In a robot's wrist, a bevel pinion runs in a bearing cartridge that is pressed into the housing. The gear pair must mesh at its measured mounting distance, which differs from wrist to wrist. This piece sets how deep the cartridge goes.

- Axial datum: the floor of a counterbore in the housing, 90 mm in diameter.
- The cartridge's body, 73.1 mm in diameter, passes through that floor. Its flange is 89 mm across and 5.8 mm thick, and faces the floor.
- A reducer's spigot ends 8.0 mm above the floor and must not touch the flange.
- The nominal gap between floor and flange is 2.0 mm.
- Gear thrust, below 1 kN, pulls the flange away from the floor. The piece itself carries only the force of pressing the cartridge home.
- Greased, sealed space.
- One per robot, 300 robots a year.

A flat ring between floor and flange does the job, and its thickness is the adjustment. The nominal is 2 mm. The spigot leaves 8.0 − 5.8 = 2.2 mm, and at that thickness the flange would touch it. With steps of 0.05 mm the thickest ring is therefore 2.15 mm, while a thinner one is free. The fitter measures the wrist and picks the ring to suit.

The inside is 74 mm, which slips over the 73.1 mm body. The outside is 89 mm, like the flange, and leaves 0.5 mm all round in the counterbore. That gives 1,920 mm² of bearing face, so the press does not mark it.

I laser-cut it from 2.5 mm C45 sheet: one outline serves every thickness. Sheet is not sold in steps fine enough for the mesh, so both faces are then ground flat and parallel, to thicknesses 0.05 mm apart. Both faces must be free of burr, as a burr would tilt the cartridge and spoil the mesh. It needs no coating in grease.

CAD program (OpenSCAD, mm):

```openscad
// Cartridge shim.

$fn = 192;

CARTRIDGE_SHIM = 2;
CARTRIDGE_R = 36.5;

inner = CARTRIDGE_R + 0.5;
outer = 44.5;
thick = CARTRIDGE_SHIM;

linear_extrude(thick)
    difference() {
        circle(outer);
        circle(inner);
    }
```
